We need a small bevel gear that carries a lever's swing through a right angle to a row of switch contacts. It turns 130° each way, anticlockwise to ON seen from the contacts, which must stand still for the first 40°.

Measure along the pinion's axis from where the two axes cross.

- **Lever gear:** a five-tooth sector of a ten-tooth mitre gear, module 2.75, pressure angle 25°, face 7 mm. At mid-swing one of its teeth lies straight in front of the pinion's axis.
- **Fixed spigot:** 8 mm diameter, from 9.85 to 15 mm.
- **Housing wall:** from 18.5 to 20.5 mm, with a 22.8 mm bore.
- **Driven claw:** two opposite 90° sectors, 19 mm across, round an 8 mm core. It reaches in from a disc at 20.7 mm to 15.7 mm. At OFF the sectors are centred front and rear.

The hand applies up to 9.1 Nm. Greased, for 10,000 operations; 30,000 a year.

The ratio is 1 to 1, so the pinion has ten teeth of module 2.75 to match the lever's sector. At the middle of the face the pitch radius is 11.3 mm, and 9.1 Nm puts 9,100 / 11.3 = 805 N on the teeth. Zinc is stiffer than a moulded plastic here, and die casting gives finished teeth, bore and pocket without cutting.

It runs on two bearings: an 8.2 mm bore on the spigot under the teeth, and a 22.5 mm journal in the wall. Between them a flange backs the teeth and stops 0.15 mm short of the wall, which limits end play.

The free travel is cast into the rear pocket, 19.5 mm across and 5 mm deep. Two dogs of 49.5° stand in it. With the claw's 90° they leave 180 − 90 − 49.5 = 40.5°, so the pinion turns 40° before it pushes the claw. The pocket's centre is clear to 8.8 mm for the claw's core.

Teeth and bore draw one way and the pocket the other, so the tool parts at the flange and needs no slides.

CAD program (build123d, mm):

```python
"""Pinion. Runs in the housing wall and on the fixed spigot; its two dogs turn through the lost motion before they take the claw along."""

from math import acos, atan2, cos, hypot, pi, radians, sin, tan
from build123d import *

DEPTH = 60
WALL = 2
DRAFT = 0.6
ROTOR_TURN = 90
NOSE = 109
MECH_STEPS = [(DEPTH, -20.5, 27.5), (83, -16.5, 23.5), (NOSE, -9.5, 15)]
SWING = 130
LOST = SWING - ROTOR_TURN
MODULE, TEETH, GEAR_FACE, GEAR_R, GEAR_BACK, BACKLASH = 2.75, 10, 7, 14.6, 15, 0.25  # mitre gears
PINION_D, SPIGOT_D, CLAW_D, CLAW_L, CLAW = 22.5, 8, 19, 5, 90
BOTH = (1, -1)
ADD, CUT, KEEP = Mode.ADD, Mode.SUBTRACT, Mode.INTERSECT


def polar(r, angle):
    return r * cos(radians(angle)), r * sin(radians(angle))


def at_z(z):
    return Plane.XY.offset(z)


def outline(points, mode=ADD):
    """Sketches a polygon; a third number rounds that corner."""
    face = Face(Wire.make_polygon([p[:2] for p in points]))
    for x, y, *radius in points:
        if radius:
            face = face.fillet_2d(radius[0], [face.vertices().sort_by_distance((x, y, 0))[0]])
    add(face, mode=mode)


def wedges(start, end, mode=ADD):
    """Sketches two opposite wedges between two angles, outside the middle."""
    for a in (0, 180):
        outline([polar(2, a + start), polar(30, a + start), polar(30, a + end), polar(2, a + end)], mode)


def pull(part, depth, mode=ADD, angle=DRAFT):
    """Extrudes the last sketch, narrowing by the mould's draft."""
    plane = part.pending_face_planes[0]
    neutral = plane if depth > 0 else plane.reverse()
    for prism in extrude(amount=depth, mode=Mode.PRIVATE, clean=False).solids():
        sides = [f for f in prism.faces() if abs(f.normal_at().dot(plane.z_dir)) < 0.5]
        add(prism.draft(sides, neutral, angle), mode=mode)


def pegs(plane, places, d, depth, angle=DRAFT):
    """Drafted bosses, pegs or cored holes."""
    with BuildPart() as part:
        with BuildSketch(plane):
            with Locations(*places):
                Circle(d / 2)
        pull(part, depth, angle=angle)
    return part.part


def mitre_gear(angles):
    """A straight bevel gear about z with teeth at those angles, its apex at the origin."""
    cone, pressure = radians(45), radians(25)
    pitch = MODULE * TEETH / 2 / cos(cone)

    def flank(h):
        slope = acos(min(pitch * cos(pressure) / (pitch + h), 1))
        turn = (pi * MODULE / 2 - BACKLASH / 2) / 2 / pitch + tan(pressure) - pressure - tan(slope) + slope
        return h, max(pitch + h, pitch * cos(pressure)) * turn

    points = [flank(h * MODULE) for h in (-1.25, 0, 0.85)]
    toe, root = 1 - GEAR_FACE / pitch, cone - atan2(1.05 * MODULE, pitch)
    with BuildPart() as tooth:
        for k in (toe, 1.2):
            with BuildSketch(Plane(origin=(k * pitch * sin(cone), 0, k * pitch * cos(cone)), x_dir=(cos(cone), 0, -sin(cone)), z_dir=(sin(cone), 0, cos(cone)))):
                with BuildLine():
                    arcs = [ThreePointArc(*[(k * h, s * k * w) for h, w in points]) for s in BOTH]
                    for end in (0, 1):
                        Line(arcs[0] @ end, arcs[1] @ end)
                make_face()
        loft()
    near = toe * hypot(pitch, 1.05 * MODULE) - 0.1
    with BuildPart() as part:
        with BuildSketch(Plane.XZ):
            outline([(0, near * cos(root)), (near * sin(root), near * cos(root)), (pitch * tan(root), pitch), (0, pitch)])
        revolve(axis=Axis.Z)
        add([tooth.part.rotate(Axis.Z, a) for a in angles])
        add(pegs(at_z(GEAR_BACK), [(0, 0)], 2 * GEAR_R, -GEAR_BACK, 1), mode=KEEP)
    return part.part


TOOTH = 360 / TEETH
PINION_FLANGE, PINION_END = -MECH_STEPS[0][1] - WALL - 0.15, -MECH_STEPS[0][1] - 0.1
SPIGOT_ROOT = 9.85

with BuildPart() as part:
    add(mitre_gear([(k + 0.5) * TOOTH - SWING / 2 for k in range(TEETH)]))
    add(pegs(at_z(PINION_FLANGE), [(0, 0)], 2 * GEAR_R + 0.2, GEAR_BACK - PINION_FLANGE, 1))
    add(pegs(at_z(PINION_FLANGE), [(0, 0)], PINION_D, PINION_END - PINION_FLANGE, 1))
    with BuildSketch(at_z(PINION_END)):
        Circle(CLAW_D / 2 + 0.25)
        wedges(CLAW / 2 + 0.5, 180 - CLAW / 2 - LOST, CUT)
        Circle(SPIGOT_D / 2 + 0.4)
    pull(part, -CLAW_L, CUT, 1)
    add(pegs(at_z(SPIGOT_ROOT), [(0, 0)], SPIGOT_D + 0.2, PINION_END - CLAW_L - SPIGOT_ROOT), mode=CUT)

result = part.part
```
